- Fixed part of an outdoor draw latch, on the side wall of a sealed box. Coordinates: x out from the wall, z toward the door, y across.
- Lever: turns 85 degrees on a 3 mm rivet at x = 8.7, z = 11, and must stop on this part at both ends. Its cheeks are 21.8 mm apart at the pivot.
- A spring coil 13.1 mm long sits on the rivet.
- Lock: a cam 1.6 mm thick on the lever, its outer face at x = 7.6, swings out to z = -20.4 and must be held there.
- Wall: 1.2 mm sheet with two 3.4 mm holes at y = ±7, z = -5.5. Its outer face is flat up to z = 12.1 and bends inward from there. M3 × 8 screws come from inside; no water may follow them.
- Door stop: a heel 8.2 mm wide rests 0.7 mm beyond z = 16.5 and must land there when someone leans on the door.
- Load: 150 N on the rivet, toward the door.
- 3,000 a year.

Ears, catch and screw bosses in one small piece suit zinc die casting; milling 3,000 of them would be slow.

The plate is 26 mm wide and 3 mm thick, and ends at z = 16.5 to meet the heel. Two ears, 15.4 mm apart at the root, leave room for the spring. At the rivet they are about 2.4 mm thick, so 150 N gives 75 / (3 × 2.4) = 10 MPa. Rebates beside the ears take the lever's cheeks, and the land above them stops the lever when open, the plate when shut.

The screw holes are blind, so water cannot come through the casting. Round each one a 1.6 mm deep recess holds a ring of 2 mm cord and squeezes it by 20%. The pull tips the base about the end of the flat wall, at z = 12.1 and so 17.6 mm from the screws: 150 × 8.7 / 17.6 = 74 N, shared by two screws.

The cam slides under a lip whose underside is at x = 8.1, 0.5 mm above it. A window in the plate lets the die's core form that underside without a slide.

The part in build123d (millimetres):

```python
"""Latch base."""

from math import radians, tan
from build123d import *

LATCH_W = 32
LATCH_FACE = 19.5
CAST_WALL = 2
DRAFT = 1
CORE_DRAFT = 2
PIN_HOLE = 3.1
PIN_HEAD = 4.2
LEVER_PIN = (8.7, 11)
HOOD_TOP = 41.5
BASE_W, BASE_T, BASE_ENDS, EAR_R, EARS_W, EARS_GAP = 26, 3, (-25, 16.5), 3.8, 21.2, 15.2
LATCH_SCREW_D = 3
LATCH_SCREW_Y = (-7, 7)
BOSS_Z, BOSS_D, BOSS_H, BOSS_THREAD, BOSS_BORE = -5.5, 6, 10.4, 7.6, (2.5, 8.5)  # blind, for screws from inside
RECESS_D = 7.7
RECESS_H = 1.6
BOSSES = [Pos(0, y, BOSS_Z) * Rot(Y=90) for y in LATCH_SCREW_Y]
BASE_REBATE = [(CAST_WALL, -26), (4, -26), (4, 13), (CAST_WALL, 12.2)]  # for the lever's cheeks; the land above it stops them
UP = (Align.CENTER, Align.CENTER, Align.MIN)
DOWN = (Align.CENTER, Align.CENTER, Align.MAX)


def drafted(side, width, draft=DRAFT):
    """A block with the side outline (x, z), so wide at x = 0, whose flanks close in along x."""
    reach = LATCH_FACE + 5
    with BuildPart() as block:
        with BuildSketch(Plane.XZ):
            add(side) if isinstance(side, Sketch) else Polygon(*side, align=None)
        extrude(amount=width, both=True)
        with BuildSketch():
            tip = width / 2 - reach * tan(radians(draft))
            Polygon((0, -width / 2), (reach, -tip), (reach, tip), (0, width / 2), align=None)
        extrude(amount=2 * HOOD_TOP, both=True, mode=Mode.INTERSECT)
    return block.part


def riveted_pin(d, length, head=PIN_HEAD):
    """A pin along y whose ends are spread into countersinks."""
    with BuildPart() as pin:
        Cylinder(d / 2, length, rotation=(90, 0, 0))
        with Locations([Rot(X=angle) * Pos(Z=length / 2) for angle in (-90, 90)]):
            Cone(d / 2, head / 2, (head - d) / 2, align=DOWN)
    return pin.part


def pin_hole(at, sunk_for=0):
    """A hole through both ears; sunk_for: the length of the pin that is riveted into it."""
    with Locations((at[0], 0, at[1])):
        Cylinder(PIN_HOLE / 2, 2 * LATCH_W, rotation=(90, 0, 0), mode=Mode.SUBTRACT)
    if sunk_for:
        add(Pos(at[0], 0, at[1]) * riveted_pin(PIN_HOLE, sunk_for + 1, PIN_HEAD + 1), mode=Mode.SUBTRACT)


def catch_window():
    return drafted([(0, -21.4), (8.1, -21.1), (8.1, -18.7), (0, -18.1)], 10, CORE_DRAFT)


def boss_cores():
    """At each screw, the recess for its seal and a cored lead for the drill."""
    with BuildPart() as cores:
        with Locations(BOSSES):
            Cone(RECESS_D / 2, RECESS_D / 2 - 0.1, RECESS_H, align=UP)
            Cone(1.15, 0.9, 6.5, align=UP)
    return cores.part


drilled = True

x, z = LEVER_PIN
with BuildSketch() as ear:
    Polygon((1, z - EAR_R - 2), (x + EAR_R, z - EAR_R + 0.5), (x + EAR_R, z + EAR_R - 0.1), (1, z + EAR_R + 0.3), align=None)
    fillet(ear.vertices().group_by(Axis.X)[-1], EAR_R - 0.4)
with BuildPart() as base:
    add(drafted(ear.sketch, EARS_W, CORE_DRAFT))
    add(drafted([(0, 0), (15, 0), (15, 20), (0, 20)], EARS_GAP, -CORE_DRAFT), mode=Mode.SUBTRACT)
    with BuildSketch(Plane.YZ):
        with Locations((0, sum(BASE_ENDS) / 2)):
            RectangleRounded(BASE_W, BASE_ENDS[1] - BASE_ENDS[0], 1)
    extrude(amount=BASE_T, taper=CORE_DRAFT)
    add(drafted(BASE_REBATE, LATCH_W) - drafted(BASE_REBATE, EARS_W, CORE_DRAFT), mode=Mode.SUBTRACT)
    add(drafted([(1, -23.4), (10.1, -23.1), (10.1, -18.9), (1, -18.6)], 9, CORE_DRAFT))  # catch for the lock's cam
    add(catch_window(), mode=Mode.SUBTRACT)
    with Locations(BOSSES):
        Cone(BOSS_D / 2 + 0.2, BOSS_D / 2, BOSS_H, align=UP)
    add(boss_cores(), mode=Mode.SUBTRACT)
    if drilled:
        pin_hole(LEVER_PIN)
        with Locations(BOSSES):
            Cylinder(BOSS_BORE[0] / 2, BOSS_BORE[1], align=UP, mode=Mode.SUBTRACT)
            Cylinder(LATCH_SCREW_D / 2, BOSS_THREAD, align=UP, mode=Mode.SUBTRACT)

result = base.part
```
